Under the nose of a robotic mower, this piece centres the machine on its charging dock and backs the bumper. x runs back from the nose, y from the middle, z down from the flat chassis face that it is screwed to.

- Chassis pilots for 4.2 mm screws: (58,±48), (118,±45).
- Dock tongue: 8 mm wide, rises from below to z 15 between x 60 and 85, up to 3 mm off the middle. It must end within 2.5 mm.
- Two bumper springs, 9 mm outside diameter, along x at y ±26, z 16; their rear ends sit at x 49.
- Two bumper buffers at y ±8.5, z 10 to 27, end at x 46.5 and come back 3 mm. A head-on knock brings 75 N on each.
- Room: caster seats begin at y ±67; the bumper's magnet posts, 9 mm across at (63,±70), rise past the chassis face and come back 3 mm; nothing below z 40.
- Wet grass, grit. 40,000 needed each year.

Two jobs meet here: a funnel for the tongue and a wall for the bumper. A hollow box under a flat flange does both, in PC-ABS, which takes knocks. It is injection moulded with box walls of 2.5 to 2.8 mm, 3.5 mm in the sloping rear wall, and a 3.5 mm flange.

- The channel runs right through the box and narrows upward. At x 60 it is about 16 mm wide at the mouth and 12 mm at the height of the tongue's top. A tongue 3 mm off still enters, and the leaning flanks bring it to within about 2 mm.
- The channel's roof is at z 11, 4 mm above the tongue, so the tongue never lifts the mower.
- The front wall stands just behind the end of the buffers' travel. They land beside the channel, whose side walls help to carry the 75 N.
- Two round cups on that wall hold the springs in 9.6 mm pockets. A slide in the mould forms them.
- Ribs stiffen the flange between its four screws.
- Water creeps in between flange and chassis, and a closed box would keep it. So the floor has a 5 mm drain hole on each side of the channel, at (72,±24).

CAD program (CadQuery, mm):

```python
"""Dock guide. Its channel takes the dock's tongue; its front wall seats the bumper's springs. Here z runs up from the lawn, and the chassis face is at z 108."""

import math
import cadquery as cq

WALL, THIN, RIB = 3.5, 2.5, 1.8
DRAFT = 1
CLEAR_D = 4.6
SPRING_Y = 26
SPRING_Z = 92
FRONT_Z = 108
NOSE_SCREWS = [(58, 48), (118, 45)]
DRAIN, DRAIN_D = (72, 24), 5


def tan(degrees):
    return math.tan(math.radians(degrees))


def both(places):
    """Each place on the left and on the right."""
    return [(x, side * y) for x, y in places for side in (-1, 1)]


def outline(x0, x1, y, r, z, inset=0):
    """A round-cornered rectangle at height z, from x0 to x1 and y to each side, moved inward by inset."""
    return (
        cq.Sketch()
        .rect(x1 - x0 - 2 * inset, 2 * (y - inset))
        .vertices()
        .fillet(r - inset)
        .moved(cq.Location(((x0 + x1) / 2, 0, z)))
    )


def taper(y0, y1, grow=0):
    """The channel's corners, y0 to each side at its narrow end and y1 at its wide end, with the sides moved outward by grow."""
    dy = grow * math.hypot(95, y1 - y0) / 95
    return [(30, -y0 - dy), (125, -y1 - dy), (125, y1 + dy), (30, y0 + dy)]


def spring_cone(y, x0, x1, d, draft):
    """A round boss or hole, d across at x0, that draws in toward x1."""
    height = x0 - x1
    return cq.Workplane(
        obj=cq.Solid.makeCone(
            d / 2, d / 2 - height * tan(draft), height, cq.Vector(x0, y, SPRING_Z), cq.Vector(-1, 0, 0)
        )
    )


def rib(x0, x1, y, z0, z1, t=RIB, draft=0.6):
    """A rib from x0 to x1, t thick at its tip z1 and thicker toward its root z0."""
    grow = 2 * (z0 - z1) * tan(draft)
    return (
        cq.Workplane("XY", origin=((x0 + x1) / 2, y, z1))
        .rect(x1 - x0, t)
        .workplane(offset=z0 - z1)
        .rect(x1 - x0 + grow, t + grow)
        .loft(ruled=True)
    )


def nose_form(depth=0):
    body = (
        cq.Workplane("XY")
        .placeSketch(
            outline(51, 94, 38, 5, 78 + depth, depth),
            outline(49, 114, 42, 5, FRONT_Z + depth, depth),
        )
        .loft(ruled=True)
    )
    channel = (
        cq.Workplane("XY", origin=(0, 0, 70))
        .polyline(taper(7, 13, depth))
        .close()
        .workplane(offset=27 + depth)
        .polyline(taper(4, 9, depth))
        .close()
        .loft(ruled=True)
    )
    return body.cut(channel)


plate = (
    cq.Workplane("XY")
    .placeSketch(
        outline(47.5, 126, 63, 6, FRONT_Z - WALL, WALL * tan(DRAFT)),
        outline(47.5, 126, 63, 6, FRONT_Z),
    )
    .loft(ruled=True)
)

# the nose's root on the plate, and the top corners of the channel
root = cq.selectors.BoxSelector((48.5, -50, FRONT_Z - WALL - 0.1), (120, 50, FRONT_Z - WALL + 0.1))
channel_top = cq.selectors.BoxSelector((60, -10, 96.9), (100, 10, 97.1))
guide = nose_form().union(plate).edges(root + channel_top).fillet(THIN / 2)

for y in (-SPRING_Y, SPRING_Y):
    guide = guide.union(spring_cone(y, 51.5, 45, 13.4, DRAFT))
for y in (-27, -16, 16, 27):
    guide = guide.union(rib(107, 125, y, FRONT_Z - 1, FRONT_Z - 7))
for y in (-56, 56):
    guide = guide.union(rib(52, 96, y, FRONT_Z - 1, FRONT_Z - 10))


def is_rounded(edge):
    """The hollow's floor edges, and its edges around the two mouths of the channel."""
    c = edge.Center()
    at_mouth = c.z < 100 and abs(c.y) < 15 and edge.BoundingBox().xlen < 20
    return c.z < 81 or at_mouth


room = nose_form(THIN).edges().filter(is_rounded).fillet(THIN / 2)
guide = guide.cut(room)

for y in (-SPRING_Y, SPRING_Y):
    guide = guide.cut(spring_cone(y, 49, 44, 9.6, -DRAFT))

guide = guide.cut(
    cq.Workplane("XY", origin=(0, 0, 100)).pushPoints(both(NOSE_SCREWS)).circle(CLEAR_D / 2).extrude(10)
)
# the floor drains on each side of the channel
guide = guide.cut(
    cq.Workplane("XY", origin=(0, 0, 77)).pushPoints(both([DRAIN])).circle(DRAIN_D / 2).extrude(5)
)

result = guide
```
